This part gives a moulded insulating post its M10 thread. One sits flush in each end of the post, eight per product, 24,000 a year.

Datum is the mouth. Screws enter by 9.3, 11 or 12 mm, up to 12.7 mm at the limits, and must neither bottom nor bind. They are tightened to 20 Nm, about 10 kN of pull, and need at least 8 mm of thread. The part must not turn or pull out of the resin.

The post is 36 mm high, and more than 6.3 mm of resin must remain between its two inserts. Its end is 25 mm across, with at least 4 mm of resin wanted all round. During moulding the part is screwed onto a pin, and hot resin under pressure surrounds it; none may reach the thread. Service is indoors, with some condensation.

Resin must stay out of the thread, so the hole is blind, with a 1.5 mm floor. The deepest screw reaches 12.7 mm, so the hole is 13 mm deep and the insert 14.5 mm long. Two of them leave 7 mm of resin in the post.

The thread runs 10.35 mm and ends in a relief 10.3 mm in diameter. It therefore keeps full depth to its end, and a long screw cannot jam in a run-out. A 45° chamfer opens the mouth to 11 mm.

The outside is 16 mm in diameter, which leaves 4.5 mm of resin round it. A rolled knurl takes the torque. A groove 3 mm wide and 1 mm deep takes the pull, and still leaves a 2 mm wall outside the thread.

C360 brass cuts freely and resists damp. All features are turned from the mouth end or the outside of a rod, and the part is then parted off.

CAD program (CadQuery, mm):

```python
"""Insert."""

import cadquery as cq

THREAD_D = 10
POST_H = 36
POST_WEB = 7  # resin between the inserts, more than the 6.3 of creepage for 400 V
INSERT_D, INSERT_FLOOR = 16, 1.5
RELIEF_D, RELIEF_W = 10.3, 2.65  # the thread runs at full depth into this, so a bolt cannot bind
INSERT_L = (POST_H - POST_WEB) / 2
INSERT_HOLE_L = INSERT_L - INSERT_FLOOR
INSERT_THREAD_L = INSERT_HOLE_L - RELIEF_W
INSERT_GROOVE_D, INSERT_GROOVE_W, INSERT_GROOVE_AT = 14, 3, 6
INSERT_CHAMFER = 0.5


def insert_blank():
    """The insert's outside: the knurl takes the torque, the groove the pull."""
    # The lathe rolls the knurl; it is drawn plain
    blank = (
        cq.Workplane("XY")
        .circle(INSERT_D / 2)
        .extrude(-INSERT_L)
        .faces("<Z")
        .edges()
        .chamfer(INSERT_CHAMFER)
    )
    groove = (
        cq.Workplane("XY")
        .workplane(offset=-INSERT_GROOVE_AT)
        .circle(INSERT_D / 2)
        .circle(INSERT_GROOVE_D / 2)
        .extrude(-INSERT_GROOVE_W)
    )
    return blank.cut(groove)


result = (
    insert_blank()
    .faces(">Z")
    .workplane(origin=(0, 0, 0))
    .cskHole(THREAD_D, THREAD_D + 2 * INSERT_CHAMFER, 90, depth=INSERT_THREAD_L)
    .faces(">Z")
    .workplane(offset=-INSERT_THREAD_L, origin=(0, 0, 0))
    .circle(RELIEF_D / 2)
    .cutBlind(-RELIEF_W)
)
```
